A thermal flowmeter's probe reaches into the pipe with two thin pins. We need the piece that carries both pins at the foot of the probe's stem. Heights are from the pipe's axis.

- Stem: 316L, 15 mm outside and 12 mm inside, lower end at 26 mm.
- Pins: 316L sheaths, 4 mm outside, 2.8 mm bore, 33 mm long. Each sensor's centre is 28.5 mm below the sheath's top end and must lie level with the axis. The pins stand side by side across the flow, 3.5 mm either side of the axis.
- Wires: four from each pin, twisted to 1.7 mm across, pass up into the stem.
- Room: the probe is drawn out through a 16 mm bore. Only the pins may stand in the pipe's 43.1 mm bore.

Gas at 40 bar and up to 100 °C wets the underside and must never enter the stem. It pushes up with 4 N/mm² x 177 mm² = 0.7 kN. We build 3,000 a year.

Gas must stay out of the stem, so every joint here is a weld, and 316L matches both neighbours. The part is round and small, so it is turned from bar, and its holes are then machined.

A disc 15 mm across and 4 mm thick continues the stem's outside. Its underside is 22 mm above the axis, just clear of the pipe's bore at 21.55 mm. Above it a spigot of 11.9 x 4 mm enters the stem, centres the disc and backs the weld. Through the stem's 1.5 mm wall that weld carries 707 N / 64 mm² = 11 MPa.

Each sheath bottoms in a 4.1 mm counterbore, 6.5 mm deep, which ends 28.5 mm above the axis. That sets the sensor's height without measuring. The 0.1 mm of play lets a pin lean by almost 1 degree, so a fixture squares the pins for welding.

The wires leave through 2.8 mm holes, chamfered 0.5 mm at the top so that no square edge cuts them.

CAD program (build123d, mm):

```python
"""Sensor holder. The sheaths bottom in its counterbores, which sets the sensors' depth.

z = 0 is the stem's lower end, 26 mm above the pipe's axis. z runs up, y across the flow.
"""

from build123d import *

UP = (Align.CENTER, Align.CENTER, Align.MIN)
DOWN = (Align.CENTER, Align.CENTER, Align.MAX)
EDGE = 0.5
SHANK_D = 15
SPIGOT_D, SPIGOT_H = 11.9, 4  # centres the holder in the stem and backs the weld
HOLDER_H, SHEATH_HOLE, SHEATH_SUNK, PIN_Y = 4, 4.1, 6.5, (-3.5, 3.5)
SHEATH_BORE = 2.8

with BuildPart() as holder:
    Cylinder(SHANK_D / 2, HOLDER_H, align=DOWN)
    chamfer(holder.edges().sort_by(Axis.Z)[0], EDGE)
    Cylinder(SPIGOT_D / 2, SPIGOT_H, align=UP)
    with Locations([Location((0, y, -HOLDER_H), (180, 0, 0)) for y in PIN_Y]):
        CounterBoreHole(SHEATH_BORE / 2, SHEATH_HOLE / 2, SHEATH_SUNK)
    chamfer(holder.faces().sort_by(Axis.Z)[-1].inner_wires().edges(), EDGE)  # the wires leave over no square edge

result = holder.part
```
